Design the carrier that joins a glass code disc to an encoder shaft turning at up to 6,000 rpm. Taking the shaft's shoulder as datum, the stub beyond it is 9.98 mm in diameter and 9.5 mm long, with a flat 4.5 mm from the axis that starts 1 mm up. The disc's underside must lie 10.8 mm up. The disc is 1 mm thick with a 13 mm bore, and is nudged sideways by up to 0.1 mm until it runs true, then fixed for good; a sensor hangs 0.8 mm above it, so nothing may stand above its top face. A fixed circuit board comes within 11 mm of the axis. The disc must come off the shaft with its carrier for service. Output is 6,000 a year, used in a dry, closed housing.

The disc must sit square to the shaft, so the bore and the disc's seat are turned in one holding from aluminium 6061-T6, a light metal that turns quickly. The bore is 10 mm on the 9.98 stub, with a chamfer that eases it on. The body is 18 mm across, 2 mm clear of the board.

A nose 12.8 mm across leaves the disc its 0.1 mm each way for truing. It is 0.8 mm high, so it stays below the disc's top. The disc is bonded to the face around it. A ring groove 1 mm wide and 0.3 mm deep takes adhesive, and a slot to the rim vents it.

Two M3 set screws, 3.3 and 7.8 mm below the disc's seat, both bear on the flat, so the hub can be taken off again. With 4.5 mm from bore centre to flat and 9 mm to the rim, screws 4 mm long stay inside the outline.

CAD program (build123d, mm):

```python
"""Hub. z = 0 is the disc's seat, and the shaft's shoulder lies at z = -HUB_L, 10.8 below it.

BODY_END, STUB_Z, BOARD_Z and DISC_Z are heights above the encoder's mounting face and serve only to work out HUB_L.
"""

from build123d import *

EDGE = 0.5  # broken edges
BODY_END = 29
STUB_Z = 27.5
POST_H = 12
BOARD_Z = BODY_END + POST_H
DETECTOR_H = 0.9
AIR_GAP = 0.8  # follows from the shaft's shoulder, the hub and the posts, and is not adjusted
DISC_T = 1
DISC_Z = BOARD_Z - DETECTOR_H - AIR_GAP - DISC_T
HUB_D, HUB_BORE, HUB_L = 18, 10, DISC_Z - STUB_Z  # it seats on the shaft's shoulder
NOSE_D, NOSE_H = 12.8, 0.8  # leaves the disc 0.1 each way, in which it is trued on the turning shaft
GLUE_GROOVE_D, GLUE_GROOVE_W, GLUE_GROOVE_DEPTH = 15, 1, 0.3
GRUB_D = 3
GRUB_LEVELS = (-3.3, -7.8)
UP = (Align.CENTER, Align.CENTER, Align.MIN)


def radial(r, angle, z):
    """A place at radius r whose z points away from the shaft."""
    return Rot(0, 0, angle) * Pos(r, 0, z) * Rot(0, 90, 0)


def turned(profile):
    """The solid of a half section of (diameter, z) points."""
    with BuildPart() as part:
        with BuildSketch(Plane.XZ):
            Polygon(*[(d / 2, z) for d, z in profile], align=None)
        revolve(axis=Axis.Z)
    return part.part


with BuildPart() as hub:
    add(turned([(HUB_BORE, EDGE - HUB_L), (HUB_BORE + 2 * EDGE, -HUB_L), (HUB_D - 2 * EDGE, -HUB_L), (HUB_D, EDGE - HUB_L),
                (HUB_D, 0), (NOSE_D, 0), (NOSE_D, NOSE_H), (HUB_BORE, NOSE_H)]))
    with BuildSketch():  # glue groove and its vent
        Circle((GLUE_GROOVE_D + GLUE_GROOVE_W) / 2)
        Circle((GLUE_GROOVE_D - GLUE_GROOVE_W) / 2, mode=Mode.SUBTRACT)
        with Locations((-HUB_D / 2, 0)):
            Rectangle(HUB_D - GLUE_GROOVE_D, GLUE_GROOVE_W)
    extrude(amount=-GLUE_GROOVE_DEPTH, mode=Mode.SUBTRACT)
    with Locations([radial(0, 0, z) for z in GRUB_LEVELS]):
        Cylinder(GRUB_D / 2, HUB_D, align=UP, mode=Mode.SUBTRACT)

result = hub.part
```
